- Axle and crank of a foot-driven spinning wheel; it turns both ways at 60 to 90 rpm.
- Positions are along the axle from the wheel's middle plane, positive on the crank side.
- Two ball bearings, 12 mm bore, lie at 37 to 43 mm on either side. Behind the far one a free bore runs out through the support, whose outer face is at −57 mm.
- The wheel's wooden hub is driven by a 4 mm spring pin across the axle at +24 mm.
- The near support's outer face is at +57 mm at axle height and leans outward 12° going down.
- A connecting rod with a plastic bearing, smallest bore 12.3 mm, takes up +90 to +106 mm. It needs a 76 mm stroke and must be kept in place endways.
- Worst pull on the rod: 109 N.
- 2,000 a year.

One bent bar does the whole job, with no joint to loosen when the torque reverses. I take bright 12 mm mild steel, which fits the bearings as drawn, and blacken it.

The stroke sets a 38 mm throw. Both bends have a 14 mm centre-line radius, a little over one bar diameter, and leave 10 mm straight between them. The web's centre is at +74 mm, so it passes the leaning support with about 5 mm to spare.

The highest bending moment is at the near bearing: 109 N × 57 mm = 6.2 Nm. The weakest section is the 4 mm pin hole, where 5.0 Nm is left on about 74 mm³, or 68 MPa against a yield of 235. The hole is square to the throw.

Two grooves, 9 mm across the bottom, take E-clips on either side of the rod's bearing, with about 0.3 mm of play at each. The pin ends at +111 mm and the axle at −50 mm, past the far bearing. The ends are chamfered 0.5 mm.

The part in CadQuery (millimetres):

```python
"""Crank."""

import cadquery as cq

AXLE_D, THROW, BEND_R, AXLE_END, WEB_Y, CRANK_END = 12, 38, 14, 50, 74, 111  # bright h9 bar, a push fit in its bearings
HUB_PIN_D = 4
HUB_PIN_Y = 24
CLIP_D, CLIP_T = 9, 1.1  # E-clips DIN 6799 9 on the crank pin
FOOTMAN_Y = 97
FOOTMAN_T = 14
BUSH_FLANGE_T = 2

CLIP_YS = (FOOTMAN_Y - FOOTMAN_T / 2 - 0.35 - CLIP_T, FOOTMAN_Y + FOOTMAN_T / 2 + BUSH_FLANGE_T + 0.3)

path = (
    cq.Workplane("YZ")
    .moveTo(0, -AXLE_END)
    .lineTo(0, WEB_Y - BEND_R)
    .tangentArcPoint((-BEND_R, BEND_R))
    .lineTo(-THROW + BEND_R, WEB_Y)
    .tangentArcPoint((-BEND_R, BEND_R))
    .lineTo(-THROW, CRANK_END)
)

part = (
    cq.Workplane("XY", origin=(0, 0, -AXLE_END))
    .circle(AXLE_D / 2)
    .sweep(path)
    .faces("|Z")
    .edges()
    .chamfer(0.5)
)

for y in CLIP_YS:
    groove = (
        cq.Workplane("XY", origin=(0, -THROW, y))
        .circle(AXLE_D)
        .circle(CLIP_D / 2)
        .extrude(CLIP_T + 0.05)
    )
    part = part.cut(groove)

hub_pin_hole = (
    cq.Workplane("YZ", origin=(0, 0, HUB_PIN_Y))
    .circle(HUB_PIN_D / 2)
    .extrude(AXLE_D / 2 + 1, both=True)
)

result = part.cut(hub_pin_hole)
```
